Vials leave a guarded hood in three lanes. A short see-through roof must cover the lanes between the hood's end wall and an end plate 76 mm further out, so that no hand gets in from above. The datum is the middle lane at track level.

- The lanes lie at −100, 0 and +100 mm. Containers are up to 30 mm across and 100 mm high.
- The hood wall's opening is 234 mm wide and reaches 110 mm up. The cover must surround it.
- Low side walls under the cover end 65 mm up, where its lower edges belong.
- The openings in the end plate reach 103 mm up.
- The hood's end wall and the end plate are 6 mm acrylic. The cover is solvent cemented to both.
- Someone may lean on it: 100 N in the middle.
- Operators need to see a jam. It is cleaned with water and detergent.
- 20 a year, without moulds.

Operators must see the lanes, so the cover is tinted clear acrylic. At 20 a year it is laser-cut as a flat strip and bent hot over a simple form: two bends, no mould and no glued corners.

The section is an upturned U, 250 mm wide and 81 mm high outside, with a 6 mm wall. Its inner width of 238 mm surrounds the 234 mm opening. The outer containers reach 115 mm from the middle and pass the wall with 4 mm to spare. From its lower edge at 65 mm the cover rises to 146. The bends, 12 mm inside, begin at 128 mm, above both the tallest container and the end plate's openings.

It is 76 mm long, from wall to end plate. Both ends are cemented over their whole section, so it needs no screws. The strip is annealed after bending, or the solvent would craze its laser-cut edges. A 100 N push on the middle, taken as a simple beam, gives 5,950 N mm over 456 mm³: 13 MPa, far below what acrylic bears.

The part in build123d (millimetres):

```python
"""Lane cover. y points up, and z runs outward along the lanes from the hood's wall. The origin is over the middle lane, 65 above track level, at the cover's lower edge."""

import math
from build123d import *

THIN, SKIN, THICK, PLATE = 1.5, 2, 3, 5
BEND_R = {THIN: 1.5, SKIN: 2, THICK: 4, PLATE: 6.5}
HOOD_PANE_T = 6
SPOUT_Y, SPOUT_Z, SPOUT_L, SPOUT_R = (125, 375), (990, 1071), 76, 12  # the small cover over the lanes


def size(pair):
    return pair[1] - pair[0]


def rounded_path(points, offset=0.0, closed=False):
    """Lines and arcs through corners (x, y) or (x, y, radius), offset to the left."""
    spots, count, stops = [Vector(*p[:2]) for p in points], len(points), []
    for k, corner in enumerate(spots):
        before = (corner - spots[k - 1] if k or closed else spots[1] - corner).normalized()
        after = (spots[(k + 1) % count] - corner).normalized() if closed or k < count - 1 else before
        left, left_after = Vector(-before.Y, before.X), Vector(-after.Y, after.X)
        if len(points[k]) < 3:
            stops.append([corner + left * offset])
            continue
        angle = math.atan2(before.cross(after).Z, before.dot(after))
        radius, lead = math.copysign(points[k][2], angle), points[k][2] * math.tan(abs(angle) / 2)
        centre = corner - before * lead + left * radius
        stops.append([centre - way * (radius - offset) for way in (left, (left + left_after).normalized(), left_after)])
    edges = []
    for k, stop in enumerate(stops):
        if len(stop) == 3:
            edges.append(Edge.make_three_point_arc(*stop))
        if (closed or k < count - 1) and (stops[(k + 1) % count][0] - stop[-1]).length > 1e-6:
            edges.append(Edge.make_line(stop[-1], stops[(k + 1) % count][0]))
    return edges


def upward(face):
    return face if face.normal_at().Z > 0 else -face


def band(points, left, right):
    """The strip between two offsets of a path."""
    a, b = rounded_path(points, left), rounded_path(points, -right)
    return upward(Face(Wire([*a, Edge.make_line(a[-1] @ 1, b[-1] @ 1), *b[::-1], Edge.make_line(b[0] @ 0, a[0] @ 0)])))


def folded(points, t, radius=None):
    """The section of folded sheet that lies left of a path of its outer corners, all turning left."""
    return band([points[0], *((*p, (radius or BEND_R[t]) + t) for p in points[1:-1]), points[-1]], t, 0)


half, high = size(SPOUT_Y) / 2, size(SPOUT_Z)
with BuildPart() as piece:
    extrude(folded([(half, 0), (half, high), (-half, high), (-half, 0)], HOOD_PANE_T, SPOUT_R), SPOUT_L)

result = piece.part
```
